A plug's rear grip screws onto its front body. This part locks the two together: pushed home by a finger, released only with a screwdriver, and never loose.

It runs in a curved channel in the grip, 9.3 mm wide, between radii of 22.4 and 24.7 mm. Datum: the channel's rear end, x forward. The channel's roof has a window, 7 mm long and 6 mm wide, from x 2.2. When the grip is shut, a notch in the body's thread, 11.6 mm wide with its floor at radius 22.1, begins at x 10.4. The part must enter it by at least 5 mm, and clear it when drawn. Behind the channel is an open bay, 9.4 mm wide with its floor 19.8 mm from the axis; the collar's outside radius is 27.2 mm. Someone loosening the cable nut can put 3.5 N·m on the lock. Yearly need: 300,000.

Acetal suits a part that slides on polyamide and has its own spring, and moulding makes both in one piece.

The body is a curved plate, 9 mm wide and 2 mm thick, reaching 16 mm forward of its head. Locked, it stands 5.6 mm into the notch; drawn back 6 mm, it ends at x 10 and is clear. At 23 mm radius, 3.5 N·m is about 150 N sideways, taken on the plate's edge.

A tongue, 4 mm wide and 1.2 mm thick, is cut free by 1 mm slots. Its latch stands 0.75 mm up and snaps into the window. A screwdriver presses it down 0.55 mm to pass the roof. Over 11.5 mm of tongue that strains it by 0.75%, and the 0.8 mm left under the tongue gives it room.

Further forward a barb catches the window's rear edge when the slide is drawn, so it stays in the grip. The head ends flush with the collar.

The model, in OpenSCAD:

```openscad
// Locking slide.

$fn = 360;
eps = 0.01;
ARC_STEPS = 12;

PLAY = 0.2;
RUNNING_PLAY = 0.3;
FLANGE_R = 27.2;
LUG_R = 30.5;
BRIDGE_X = -21.8;
WINDOW_X = -19.6;
SLIDE_R = 22.5;
SLIDE_T = 2;
SLIDE_W = 9;
SLIDE_STROKE = 6;
HEAD_L = 2.2;
SLIDE_L = 16;
SLOT = 1;
LATCH_H = 0.75;
FOOT_Z = 20;  // props the drawn head on the grip's outside, behind the bay
FOOT_W = 3;
TONGUE_X = 2.2;
TONGUE_ROOT = 14;
TONGUE_W = 4;
TONGUE_T = 1.2;

top = SLIDE_R + SLIDE_T;
bridge_l = WINDOW_X - BRIDGE_X;
latch_x = bridge_l + RUNNING_PLAY;
barb_x = bridge_l + SLIDE_STROKE + 0.1;
under = top - TONGUE_T;

function xy(p) = [p[0], p[1]];
function unit(v) = v / norm(v);

// The arc of radius r that rounds corner p between its neighbours a and b
function arc(a, p, b, r) =
    let (u = unit(a - p), v = unit(b - p),
         half = acos(u * v) / 2,
         centre = p + unit(u + v) * r / sin(half),
         start = p + u * r / tan(half) - centre,
         a0 = atan2(start[1], start[0]),
         sweep = sign(cross(-u, v)) * (180 - 2 * half))
    [for (i = [0 : ARC_STEPS])
        let (t = a0 + sweep * i / ARC_STEPS)
        centre + r * [cos(t), sin(t)]];

// The points of a polygon; a third number rounds that corner.
function outline(corners) =
    let (n = len(corners))
    [for (i = [0 : n - 1])
        let (c = corners[i])
        each len(c) > 2
            ? arc(xy(corners[(i + n - 1) % n]), xy(c), xy(corners[(i + 1) % n]), c[2])
            : [c]];

// The outline (x, radius) revolved about X, as a sector around +Z that is wider than the slide.
module turned(corners, sector = 30) {
    rotate([0, 90, 0])
        rotate([0, 0, 180 - sector / 2])
            rotate_extrude(angle = sector)
                polygon([for (p = outline(corners)) [p[1], p[0]]]);
}

// A bar that rises from the axis, w wide from x0 to x1.
module bar(x0, x1, w) {
    translate([x0, -w / 2, 0])
        cube([x1 - x0, w, LUG_R]);
}

// The latch snaps into the window when locked; the barb keeps the slide captive
module tongue() {
    intersection() {
        turned([[TONGUE_X, under], [TONGUE_X, top], [latch_x, top], [latch_x, top + LATCH_H],
                [latch_x + 1, top + LATCH_H], [SLIDE_STROKE + 1, top], [barb_x, top],
                [barb_x, top + LATCH_H], [barb_x + 1.1, top],
                [TONGUE_ROOT + eps, top], [TONGUE_ROOT + eps, under]]);
        bar(0, SLIDE_L, TONGUE_W);
    }
}

module foot() {
    rotate([90, 0, 0])
        linear_extrude(FOOT_W, center = true)
            polygon(outline([[-HEAD_L, SLIDE_R + eps], [-HEAD_L, SLIDE_R],
                             [PLAY - HEAD_L, FOOT_Z, 0.4], [-PLAY, FOOT_Z, 0.4],
                             [0, SLIDE_R], [0, SLIDE_R + eps]]));
}

module slide() {
    difference() {
        intersection() {
            turned([[-HEAD_L, SLIDE_R], [-HEAD_L, top + 1], [-1, FLANGE_R, 0.3], [0, FLANGE_R, 0.3],
                    [0, top], [SLIDE_L, top, 0.5], [SLIDE_L, SLIDE_R, 0.5]]);
            bar(-HEAD_L - eps, SLIDE_L + eps, SLIDE_W);
        }
        bar(TONGUE_X - SLOT, TONGUE_ROOT, TONGUE_W + 2 * SLOT);
    }
    tongue();
    foot();
}

slide();
```
